Under each fork tip of a pallet truck, a carrier holds a swivel castor and is itself held upright by two pairs of links. Datum: the main pin's axis, 60 mm above the floor.

- Main pin 16 mm; second pin 16 mm, 50 mm toward the head and 34 mm lower. Arms leave 84 mm between them.
- Swivel axis: 113 mm toward the tip. Its crossed roller bearing, 70 by 100 by 13 mm, has its lower face 6 mm above the datum. Its outer ring is held here and must be clamped, from below, by a ring 118 mm across and 2.5 mm thick with eight M3 screws on a 107 mm circle.
- The fork's roof is 23 mm above the datum.
- The rollers sweep a radius of 82 mm about the swivel axis and rise to 3 mm above the datum.
- Load: 3.6 kN upward, 25 mm off the swivel axis in any direction, with shocks from floor steps.
- 400 a year; tooling under €3,000.

The arm has to pass between rollers and roof, and 15.4 mm is what fits. At its root it is 83 mm wide and carries 3.6 × 110 = 396 N m, a plain 121 MPa. The 3 mm root fillet and the clamp ring's M3 threads concentrate that. I estimate 310 MPa at rest and 550 on a 5 mm step with an uneven load, still to be tested. So it is G42CrMo4, quenched and tempered to yield at 700 MPa.

Milled from solid, each would start as a 19 kg block. A sand casting needs only a pattern, and all faces and bores are cut after heat treatment.

The thick foot that holds the pins ends 28 mm past the datum, just ahead of the rollers' sweep. The bearing enters from below against a 2.5 mm lip. Its seat is 0.1 mm shallower than the bearing, so the clamp ring grips it.

The model, in CadQuery:

```python
"""Castor carrier. The origin lies on its trunnion, ahead of the circle that the rollers sweep; its arm reaches over them to the swivel."""

import cadquery as cq

ROCKER_AT = (1015, 60)
ROCKER_ARM = (120, 0)
CONTROL_STEP = (-50, -34)  # from the main pin to the second: toward the head, and down
PIN_D = 16
PIN_RING = 14
CARRIER_W, CARRIER_LOW, CARRIER_HEEL, CARRIER_DISC, CARRIER_BLEND, CARRIER_ROOT = 83, 16, 28, 140, 10, 3
SWIVEL_Y = 113
SWIVEL_BEARING = (70, 100, 13)
SWIVEL_Z = 66
SWIVEL_SHOULDERS = (78, 90)
SWIVEL_NIP = 0.1
FLANGE_T = 2.5
RING_PCD = 107
FLANGE_SCREWS = 8
FLANGE_THREAD = 7
SWIVEL_TOP = SWIVEL_Z + SWIVEL_BEARING[2]
CARRIER_TOP = SWIVEL_TOP + FLANGE_T  # 1.5 under the fork: the lift meets its own stop first


def plus(*points):
    return tuple(map(sum, zip(*points)))


TRUNNION = plus(ROCKER_AT, ROCKER_ARM)


def turned(profile):
    """A solid of revolution about z, from points (radius, z)."""
    return cq.Workplane("XZ").polyline(profile).close().revolve(360, (0, 0, 0), (0, 1, 0))


under, seat, top = (z - TRUNNION[1] for z in (SWIVEL_Z + SWIVEL_NIP, SWIVEL_TOP, CARRIER_TOP))
front, foot, rear = CONTROL_STEP[0] - PIN_RING, CONTROL_STEP[1] - PIN_RING, SWIVEL_Y + CARRIER_DISC
r, lip = SWIVEL_BEARING[1] / 2, SWIVEL_SHOULDERS[1] / 2

side = (
    cq.Workplane("YZ")
    .polyline([(front, foot), (front + 2 * PIN_RING, foot), (front + 2 * PIN_RING, -CARRIER_LOW), (CARRIER_HEEL, -CARRIER_LOW), (CARRIER_HEEL, under), (rear, under), (rear, top), (front, top)])
    .close()
    .extrude(CARRIER_DISC, both=True)
    .edges(cq.selectors.NearestToPointSelector((0, CARRIER_HEEL, under)))
    .fillet(CARRIER_ROOT)
)

plan = (
    cq.Workplane("XY", origin=(0, 0, foot))
    .center(0, (front + SWIVEL_Y) / 2)
    .rect(CARRIER_W, SWIVEL_Y - front)
    .extrude(top - foot)
    .union(cq.Workplane("XY", origin=(0, SWIVEL_Y, foot)).circle(CARRIER_DISC / 2).extrude(top - foot))
    .edges("|Z")
    .edges(cq.selectors.BoxSelector((-CARRIER_W, 0, foot), (CARRIER_W, SWIVEL_Y - 1, top)))
    .fillet(CARRIER_BLEND)
)

bore = turned([(0, under), (r + 0.5, under), (r, under + 0.5), (r, seat), (lip, seat), (lip, top), (0, top)]).translate((0, SWIVEL_Y, 0))

ring_holes = (
    cq.Workplane("XY", origin=(0, SWIVEL_Y, under))
    .polarArray(RING_PCD / 2, 180 / FLANGE_SCREWS, 360, FLANGE_SCREWS)
    .circle(1.5)
    .extrude(FLANGE_THREAD)
)

pins = cq.Workplane("YZ").pushPoints([(0, 0), CONTROL_STEP]).circle(PIN_D / 2).extrude(CARRIER_W, both=True)

result = side.intersect(plan).cut(bore).cut(ring_holes).cut(pins)
```
